- The frame of a robot's hand: it holds four fingers, a thumb and the valves that move them. Two a year, left and right.
- Datum: the wrist's centre; y across toward the little finger, z down the hand.
- Wrist: a flange at z = 61, with M3 screws at y = ±14.
- Finger pins, 3 mm, across the hand at (y, z): index (-27, 138), middle (-9, 145), ring (9, 138), little (27, 131). The thumb's pin lies along z at (-34, 103).
- Each finger ends in a tongue 6 wide and 10 thick, rounded 5 mm round its pin, and bends 85 degrees.
- A 12 mm wide air chamber is bonded on the back over each joint, 5 mm from the pin.
- On the back: a valve block, M3 at (±12, 78), and a board, M3 at (-16.5, 104) and (24.5, 104).
- Load: 1 kg held, 0.27 N m a joint, knocks.

The chambers lie 5 mm behind the pins, so a plate 10 mm thick with the pins in its middle suits them. It then looks the same from both faces: with the M3 holes in its faces tapped right through, one milled 6061 piece serves either hand when turned over.

Each knuckle is a slot 6.2 mm wide for the 6 mm tongue. It runs 8.5 mm past the pin, where the tongue needs 5, so a 4 mm cutter can leave its corner radius without rubbing.

The pins are pressed into 2.98 mm holes, drilled undersize from the sides and then reamed, as a drill alone cuts too wide to hold them. The knuckles step down by 7 mm toward the middle finger, and each ends 5 mm past its pin, so the drill for an inner pin passes 0.5 mm beyond its outer neighbour.

Tumbling takes the sharp edges off, and black anodising resists wear.

CAD program (FreeCAD, mm):

```python
"""Palm. From the wrist's centre: x across toward the little finger (the brief's y), y up the hand (the brief's z reversed), z through the plate from one face."""

import math

import FreeCAD as App
import Part
from FreeCAD import Vector

PITCH = {2: 0.4, 2.5: 0.45, 3: 0.5, 4: 0.7, 5: 0.8, 6: 1, 8: 1.25}  # ISO 261
TAP_DRILL = {2: 1.6, 2.5: 2.05, 3: 2.5, 4: 3.3, 5: 4.2, 6: 5, 8: 6.8}
PRESS = 0.02
X, Y, Z = Vector(1, 0, 0), Vector(0, 1, 0), Vector(0, 0, 1)


def both(*points):
    """Each point and its mirror image across x = 0."""
    return [(side * x, y) for x, y in points for side in (1, -1)]


def around(centre, points):
    return [(centre[0] + x, centre[1] + y) for x, y in points]


def outline(points):
    """A polygon face; a third number rounds that corner."""
    corners, arcs = [], []
    for before, here, after in zip(points[-1:] + points[:-1], points, points[1:] + points[:1]):
        a, b, c = (Vector(p[0], p[1], 0) for p in (before, here, after))
        radius = here[2] if len(here) > 2 else 0
        if radius:
            u, v = (a - b).normalize(), (c - b).normalize()
            half = u.getAngle(v) / 2
            reach = radius / math.tan(half)
            middle = b + (u + v).normalize() * (radius / math.sin(half) - radius)
            start, end = b + u * reach, b + v * reach
            arcs.append(Part.Arc(start, middle, end).toShape())
            corners.append((start, end))
        else:
            arcs.append(None)
            corners.append((b, b))
    edges = []
    for i, (start, end) in enumerate(corners):
        edges.append(Part.LineSegment(corners[i - 1][1], start).toShape())
        if arcs[i]:
            edges.append(arcs[i])
    return Part.Face(Part.Wire(edges))


def slab(points, height):
    return outline(points).extrude(Z * height)


def box(x0, x1, y0, y1, radius=0):
    return [(x0, y0, radius), (x1, y0, radius), (x1, y1, radius), (x0, y1, radius)]


def blind(at, outward, d, depth):
    """A drilled hole's tool, with its point below the full depth."""
    hole = Part.makeCylinder(d / 2, depth, at, -outward)
    return hole.fuse(Part.makeCone(d / 2, 0, 0.3 * d, at - outward * depth, -outward))


def tapped(at, outward, size, depth):
    """Blind tapped holes: the thread, and below it the tap drill's run-out and point."""
    core, end = TAP_DRILL[size], depth + 2 * PITCH[size]
    return blind(at, outward, core, end).fuse(Part.makeCylinder(size / 2, depth, at, -outward))


PALM_TOP, FINGER, TONGUE, KNUCKLE = -61, (15, 10), 6, 7.5  # a link's width and thickness
FINGER_PIN = 3
SLOT = TONGUE / 2 + 0.1
SLOT_DEPTH = 8.5
KNUCKLES = {"index": (-27, -138), "middle": (-9, -145), "ring": (9, -138), "little": (27, -131)}
THUMB_AT = (-34, -103)
PALM_SCREWS = (-14, 14)
VALVES_AT = -78
VALVE_SCREWS = both((12, 0))
VALVE_BOARD_HOLES = both((20.5, 0))
VALVE_BOARD_AT = (4, -104)

thickness = FINGER[1]
(thumb_y, thumb_z), tips = THUMB_AT, list(KNUCKLES.values())

palm = slab([(22, PALM_TOP), (-22, PALM_TOP), (-22, thumb_z + KNUCKLE, 2.2), (thumb_y - 5, thumb_z + KNUCKLE), (thumb_y - 5, thumb_z - KNUCKLE),
             (-34.5, thumb_z - KNUCKLE, 2.1), *(p for y, z in tips for p in ((y - (7.5 if y < -20 else 9), z - 5, 2.1 * (y > 0)), (y + (7.5 if y > 20 else 9), z - 5, 2.1 * (y < -20)))),
             (34.5, -100, 10), (22, -84, 10)], thickness)
for y, z in tips:
    palm = palm.cut(slab(box(y - SLOT, y + SLOT, z - 20, z + SLOT_DEPTH, 2.1), thickness))
palm = palm.cut(slab(box(thumb_y - 20, thumb_y + SLOT_DEPTH, thumb_z - SLOT, thumb_z + SLOT, 2.1), thickness))

for y, z in tips:
    if y == KNUCKLES["middle"][0]:
        pin = Part.makeCylinder((FINGER_PIN - PRESS) / 2, 23, Vector(y - 11.5, z, thickness / 2), X)
    else:
        outward, edge = (X if y > 0 else -X), (KNUCKLE if abs(y) > 20 else 11.5)
        pin = blind(Vector(y + edge * outward.x, z, thickness / 2), outward, FINGER_PIN - PRESS, edge + 8.5)
    palm = palm.cut(pin)
palm = palm.cut(blind(Vector(thumb_y, thumb_z + KNUCKLE, thickness / 2), Y, FINGER_PIN - PRESS, 13.5))

for x, y in [*around((0, VALVES_AT), VALVE_SCREWS), *around(VALVE_BOARD_AT, VALVE_BOARD_HOLES)]:
    palm = palm.cut(Part.makeCylinder(3 / 2, thickness, Vector(x, y, 0)))
for y in PALM_SCREWS:
    palm = palm.cut(tapped(Vector(y, PALM_TOP, thickness / 2), Y, 3, 7))

result = palm.removeSplitter()
Part.show(result)
```
